- Keeps a toy robot's foot level while its leg is posed: it ties a pin at the hip to a pin behind the knee.
- Pins: steel, 3 mm in diameter, parallel, 39.5 mm apart. Datum is the hip's pin.
- Each pin is held on both sides of the part, by faces 4.4 mm apart.
- At the hip, a fixed hub of 11 mm diameter has its centre 9.0 mm from the pin.
- Motion: 10 degrees each way, by hand, seldom.
- Load: when a child pulls the foot backward, 720 N of compression; forward, 600 N of tension.
- Indoors, dry, no lubrication.
- 400,000 a year, two to a robot, the same part left and right.

With 4.4 mm between the faces, the link is 4 mm thick. The hub leaves 3.5 mm round the pin, so the eyes are 6.2 mm in diameter and clear it by 0.4 mm.

Those limits settle the material. Beside a 3.1 mm hole, an eye keeps 3.1 × 4 = 12.4 mm², and 600 N makes 48 MPa. ABS would fail, while glass-filled nylon has about twice that even when moist.

The shank is 4.6 mm wide, so 720 N gives 39 MPa. As a strut between pins it buckles in the plane of swing at about π² × 5,000 × 32.4 / 39.5² = 1,020 N, taking 5,000 MPa for moist nylon. Across that plane the pins hold its ends square.

The holes have 0.1 mm of play on the pins and small chamfers, so a pin finds its way in. Flat and symmetric, it is injection moulded without slides and fits either leg. Behind each hole's core pin the melt closes in a weld line, with about half the nylon's strength: across an eye's 48 MPa section that would leave no margin. So the mould needs a gate at the tip of each eye. The weld lines then lie on the shank's side of the holes and across the shank, where 600 N makes only 600 / 18.4 = 33 MPa.

The part in CadQuery (millimetres):

```python
"""Leg link."""

import math
import cadquery as cq

HIP = (0, 122.7)  # the hub's centre, as y and z in the robot; the link's pins are as far apart as hip and knee
KNEE = (-5, 83.5)
LINK_T = 4
LINK_B = 4.6
LINK_EYE_D = 6.2
LINK_PLAY = 0.1
LINK_PIN_D = 3


def link_length():
    return math.dist(HIP, KNEE)


length = link_length()
pins = [(0, 0), (0, -length)]
eyes = cq.Workplane("XY").pushPoints(pins).circle(LINK_EYE_D / 2).extrude(LINK_T / 2, both=True)
link = (
    cq.Workplane("XY")
    .box(LINK_B, length, LINK_T)
    .translate((0, -length / 2, 0))
    .union(eyes)
    .faces(">Z")
    .workplane(origin=(0, 0, 0))
    .pushPoints(pins)
    .hole(LINK_PIN_D + LINK_PLAY)
    .edges("%CIRCLE")
    .filter(lambda edge: edge.radius() < LINK_PIN_D / 2 + LINK_PLAY)
    .chamfer(0.25)
)

result = link
```
